After a float's shell has been filled with foam, its two filling holes must be closed for good. Each hole is 20 mm across, in a flat HDPE floor drawn 5 mm thick, with the floor's outer face as datum. That is the shell's mean wall; the floor forms somewhat thicker. Cured foam stands right behind the wall, level with its inner face.

The closure sits under water for years, some 75 to 110 mm deep, so pressure is negligible. It has to stay tight without service, and nothing may loosen when the float is dragged up a bank. We need 80 a year.

The floor is HDPE, so the plug is HDPE too and can be welded in with hot gas. That leaves no seal to age and no thread to loosen. At 80 a year it is turned from rod and parted off, which needs no tool.

A 19.8 mm body drops into the 20 mm hole with 0.1 mm of room all round. It is 5 mm long, so it ends level with the inner face of the wall as drawn, or a little short of it where the floor forms thicker, and doesn't press on the foam. A 1 mm chamfer helps it in.

The 32 mm head laps the floor by 6 mm all round. It sets the depth and gives the weld an edge to run along, away from the foam. The head is 3 mm thick.

The model, in CadQuery:

```python
"""Foam plug."""

import cadquery as cq

LEAD_IN = 1  # chamfer at the body's tip
SLIDE_FIT = 0.1  # room between body and hole, on each side
HULL_WALL = 5
FILL_D = 20
FILL_HEAD_D, FILL_HEAD_H = 32, 3


r = FILL_D / 2 - SLIDE_FIT
plug = (
    cq.Workplane("XY")
    .circle(FILL_HEAD_D / 2)
    .extrude(-FILL_HEAD_H)
    .union(cq.Workplane("XY").circle(r).extrude(HULL_WALL).faces(">Z").chamfer(LEAD_IN))
)

result = plug
```
